Crews lose loose nozzles on site. We want one carrier that keeps all four nozzles of a washing drone together. To change the spray, the crew pulls the carrier from the coupler at the end of the lance and plugs in another of its nozzles.

Datum: the axis of the nozzle in use. Each nozzle has an 11 mm seat, 8 mm long, for the carrier, behind it a 13 mm collar, and then an 11.8 mm plug that goes into the coupler. The coupler is 22 mm across, and the idle plugs stand beside it. All four must point the same way.

The jet pushes back with about 4 N. The carrier hangs at the tip of a long lance, so weight counts. It lives in water and detergent and gets dropped. Make 40 a year.

The spacing comes first. An idle plug has to pass beside the coupler, so the pitch must exceed 11 + 5.9 = 16.9 mm. I take 18 mm, which leaves 1.1 mm, and put the four holes in a row. Any of them can then go into the coupler with the rest clear of it.

The bar is 6061, milled to 70 × 16 × 8 mm with round ends. Its thickness matches the nozzles' seats. That length in the hole keeps them parallel, and 2.5 mm of metal remains beside each hole.

The nozzles are pressed in. The holes are reamed to 10.97 mm for the 11 mm seats, and a small chamfer on both faces starts them straight. The collar bears on the bar's rear face, so pushing the bar drives the nozzle home. The water's forces pass from the nozzle into the coupler and not through the bar. There are no screws to rust or lose.

The part in build123d (millimetres):

```python
"""Nozzle bar."""

from build123d import *

LEAD_IN = 0.3
PRESS = 0.03  # a reamed hole is so much under its pin
NOZZLE_SEAT = 11
BAR_T, BAR_W, BAR_PITCH = 8, 16, 18
UP = (Align.CENTER, Align.CENTER, Align.MIN)
PZ = (0, 0, 1)


def lead_in(at, way, d, through=0):
    """A chamfer at the mouth of a bore, and at its far end if it goes through."""
    mouth = Plane(at, z_dir=way)
    with Locations(mouth.location, *([mouth.offset(through).reverse().location] if through else [])):
        Cone(d / 2 + LEAD_IN, d / 2 - LEAD_IN, 2 * LEAD_IN, align=UP, mode=Mode.SUBTRACT)


BAR_HOLES = [(0, -k * BAR_PITCH) for k in range(4)]

with BuildPart() as bar:
    with BuildSketch():
        SlotCenterPoint((0, BAR_HOLES[-1][1] / 2), BAR_HOLES[0], BAR_W)
        with Locations(*BAR_HOLES):
            Circle((NOZZLE_SEAT - PRESS) / 2, mode=Mode.SUBTRACT)
    extrude(amount=BAR_T)
    for x, y in BAR_HOLES:
        lead_in((x, y, 0), PZ, NOZZLE_SEAT - PRESS, BAR_T)

result = bar.part
```
